- Job: closes the gap to the floor behind the suction slot of a robot vacuum, so that swept dirt stays in front of the slot.
- Datum: the floor, the slot's rear edge and the robot's middle line.
- The chassis underside is 10 mm above the floor. A screwed holder clamps the part up against it; the holder's front edge is 1.6 mm behind the slot.
- The holder has a rebate 62.4 mm wide and 1.0 deep, which ends 9.5 behind the slot.
- In the rebate stand two 2.8 mm pegs, 17 mm to each side and 5.8 behind the slot. Screw bosses of 5.6 mm stand in the middle and 33.6 to each side, 7 behind the slot.
- It meets grit up to 3 mm, passing bristles and door sills of up to 15 mm at 0.35 m/s, and must spring back.
- 100,000 a year.

The part must be held flat yet give way at the floor, so it is an L of natural rubber, which bends often without tearing. Compression moulding suits so simple a section.

The foot is 1.2 mm thick in a 1.0 mm rebate, so the screws squeeze it by 0.2. Two 3 mm holes fit over the pegs, which set its place. A 6 mm hole, open to the rear, clears the middle boss.

The lip hangs in the 1.6 mm gap ahead of the holder. It thins from 1.2 to 0.7 mm toward its edge, so the bend spreads over its height instead of gathering at the root, and it ends 0.4 mm above the floor so that it doesn't drag on a flat one. Five slits, 10.5 mm apart and about 4 high, divide it into six tongues. A piece of grit then lifts one tongue while the others stay down.

CAD program (build123d, mm):

```python
"""Scraper blade. z is the height above the floor and x = 0 the robot's middle line; the front is toward -y, and the slot's rear edge lies at y = -22.3."""

from build123d import *

SEAM = 0.2  # gap between the lip and the holder's front edge
SMALL_BOSS = 4.6
FLOOR = 10  # ground clearance
HOLDER_FRONT = -20.7
HOLDER_SCREWS = [(-61.4, -30.2), (-33.6, -15.3), (0, -15.3), (33.6, -15.3), (61.4, -30.2)]
BLADE_X, BLADE_T, BLADE_SLITS = 31, 1.2, (-21, -10.5, 0, 10.5, 21)
BLADE_FOOT, BLADE_BACK, BLADE_PEGS = 0.4, -13, [(-17, -16.5), (17, -16.5)]


def outline(*corners):
    """A flat outline through corners (x, y), or (x, y, radius) where they are rounded."""
    with BuildSketch() as sketch:
        Polygon(*[c[:2] for c in corners], align=None)
        for x, y, radius in (c for c in corners if len(c) > 2 and c[2]):
            fillet(sketch.vertices().sort_by_distance((x, y, 0))[0], radius)
    return sketch.face()


def slab(face, z0, z1):
    return Solid.extrude(face, (0, 0, z1 - z0)).moved(Pos(0, 0, z0))


def along_y(face, y0, y1):
    """An outline drawn in x and z, extruded from y0 to y1."""
    return slab(face, -y0, -y1).moved(Plane.XZ.location)


def disc(d, x=0, y=0):
    return Face(Wire.make_circle(d / 2, Plane((x, y, 0))))


def rod(x, y, z0, z1, d):
    return slab(disc(d, x, y), z0, z1)


front = HOLDER_FRONT - SEAM - BLADE_T
with BuildPart() as blade:
    with BuildSketch(Plane.YZ):
        Polygon((front, FLOOR), (front + 0.3, BLADE_FOOT), (front + BLADE_T - 0.2, BLADE_FOOT), (front + BLADE_T, FLOOR - BLADE_T), (BLADE_BACK, FLOOR - BLADE_T), (BLADE_BACK, FLOOR), align=None)
    extrude(amount=BLADE_X, both=True)
    add([along_y(outline((x - 0.9, 0), (x + 0.9, 0), (x + 0.6, 4.5), (x - 0.6, 4.5)), front - 1, HOLDER_FRONT) for x in BLADE_SLITS], mode=Mode.SUBTRACT)
    add([rod(x, y, 0, FLOOR, 3) for x, y in BLADE_PEGS] + [rod(x, y, FLOOR - 3, FLOOR, SMALL_BOSS + 1.4) for x, y in HOLDER_SCREWS[1:4]], mode=Mode.SUBTRACT)

result = blade.part
```
